On the hollow swivel of a toy car, a cam must stop the swivel at two positions 180° apart and close a small switch about 7° before each. Inboard of the pivot it sits on a 16 mm journal with flats 13.6 mm apart, which face the switch at both positions, between a fixed bearing tube, about 20 mm across, that ends at 12.7 mm and a bevel gear that starts at 15.8 mm; the fixed stops lie at 13.5 to 16 mm radius, from 11 mm outward, each with its face 3 mm to the plunger's side of the axis, and the switch's plunger, 90° round from the stops, is free at 11.6 mm radius and should end pressed to 13.1 mm. The drive presses the cam on the stops with up to 0.7 N m, and 200,000 cams are needed a year.

A rubbing piece with small, exact features suits moulded acetal, which slides on plunger and bearing without wear worth counting.

- The bore has the journal's two flats with 0.05 mm of play, so the switching angle stays true.
- A web of 3 mm fills the space between bearing tube and gear, and takes the thrust when the swivel is pulled outward.
- A skirt of 11.5 mm radius reaches outward over the bearing tube, to 8 mm from the pivot. It brings lobes and tooth level with switch and stops without making the swivel longer.
- Two opposite lobes rise by 1.6 mm to 13.1 mm. They are mirror images, so each meets the plunger with its gentle ramp first.
- One tooth, 6 mm wide and 3 mm thick, serves both stops. At 0.7 N m it takes 48 N, and its root sees 48 × 3.2 / 18 = 8.5 MPa.

CAD program (build123d, mm):

```python
"""Cam. Its tooth lies on a fixed stop at each of the two positions; 7 degrees before, a lobe closes the switch.
The origin is the pivot, and z points outward along the swivel's axis, so that places inboard are negative."""

import math
from build123d import *

SLANT = 35  # between the swivel's axis and the drive shaft; it sets the bevel gear's cone
DRAFT = 1
JOURNAL_D = 16
JOURNAL_FLATS = 13.6
JOURNAL_END = -26
BEARING_END = -12.7
CAM_R, CAM_LIFT, CAM_SKIRT, CAM_LOBE = 11.5, 1.6, -8, (-12, -1, 12, 20)  # the lobe's ramp, top and back, in degrees
CAM_TOOTH = (6, 3)
STOP_R = (13.5, 16)
KEY_PLAY = 0.05  # of cam and gear on the journal
BEVEL_TEETH = (12, 36)
BEVEL_HEEL = -23
BEVEL_FACE = 8


def sin(angle):
    return math.sin(math.radians(angle))


def cos(angle):
    return math.cos(math.radians(angle))


def tan(angle):
    return math.tan(math.radians(angle))


def post(x, y, root, tip, d, draft=DRAFT):
    """A boss, peg or cored hole along z: d across at its tip, wider toward its root."""
    plane = Plane((x, y, root), x_dir=(1, 0, 0), z_dir=(0, 0, tip - root))
    return Solid.make_cone(d / 2 + abs(tip - root) * tan(draft), d / 2, abs(tip - root), plane) if draft else Solid.make_cylinder(d / 2, abs(tip - root), plane)


def pad(x0, x1, y0, y1, root, tip, r=0.0, draft=DRAFT):
    """A rib, block or pocket along z: x0 to x1 by y0 to y1 at its tip, wider toward its root."""
    grow = abs(tip - root) * tan(draft)
    return Solid.make_loft([rectangle(x0 - more, x1 + more, y0 - more, y1 + more, z, r and r + more) for z, more in ((root, grow), (tip, 0))], ruled=True)


def rectangle(x0, x1, y0, y1, z, r=0.0):
    return outline([(x0, y0, r), (x1, y0, r), (x1, y1, r), (x0, y1, r)], z)


def turned(profile):
    """A solid of revolution about z from (radius, z) corners."""
    return Solid.revolve(Face(Wire.make_polygon([(r, 0, z) for r, z in profile])), 360, Axis.Z)


def outline(corners, z):
    """A closed outline from corners (x, y) or (x, y, radius)."""
    bends = []
    for a, b, c in zip(corners[-1:] + corners[:-1], corners, corners[1:] + corners[:1]):
        at = Vector(b[0], b[1], z)
        back, on = ((Vector(p[0], p[1], z) - at).normalized() for p in (a, c))
        reach = b[2] / tan(back.get_angle(on) / 2) if len(b) > 2 and b[2] else 0
        bends.append((at + back * reach, -back, at + on * reach))
    edges = []
    for (start, way, end), following in zip(bends, bends[1:] + bends[:1]):
        edges += [Edge.make_tangent_arc(start, way, end)] if start != end else []
        edges.append(Edge.make_line(end, following[0]))
    return Wire(edges)


def with_mirror(shapes):
    return [*shapes, *(s.mirror(Plane.YZ) for s in shapes)]


def keyed(z0, z1, more=0.0):
    """The journal's section with its two flats."""
    return post(0, 0, z0, z1, JOURNAL_D + more, 0) & pad(-(JOURNAL_FLATS + more) / 2, (JOURNAL_FLATS + more) / 2, -20, 20, z0, z1, draft=0)


BEVEL_CONES = (pinion_cone := math.degrees(math.atan(sin(SLANT) / (BEVEL_TEETH[1] / BEVEL_TEETH[0] + cos(SLANT)))), SLANT - pinion_cone)
BEVEL_TOE = BEVEL_HEEL + BEVEL_FACE * cos(BEVEL_CONES[1])

web, end = BEARING_END - 0.1, BEVEL_TOE + 0.05
with BuildPart() as cam:
    add(turned([(0, CAM_SKIRT), (CAM_R, CAM_SKIRT), (CAM_R - 0.06, end + 2.2), (CAM_R - 2, end), (0, end)]))
    with BuildSketch(Plane.XY.offset(CAM_SKIRT)):
        with BuildLine():
            foot, start, stop, back = ((radius * cos(a), radius * sin(a)) for radius, a in zip((CAM_R - 0.2, *[CAM_R + CAM_LIFT] * 2, CAM_R - 0.2), CAM_LOBE))
            RadiusArc(start, stop, -CAM_R - CAM_LIFT)
            Polyline(stop, back, foot, start)
        make_face()
    lobe = extrude(amount=-4.6, taper=0.5, mode=Mode.PRIVATE)
    add(with_mirror([lobe]))
    add(pad(-CAM_TOOTH[0] / 2, CAM_TOOTH[0] / 2, CAM_R - 0.5, STOP_R[1] - 0.2, CAM_SKIRT, CAM_SKIRT - CAM_TOOTH[1], draft=0))
    add([post(0, 0, CAM_SKIRT, web, JOURNAL_D + 4.3), keyed(JOURNAL_END, 0, KEY_PLAY)], mode=Mode.SUBTRACT)

result = cam.part
```
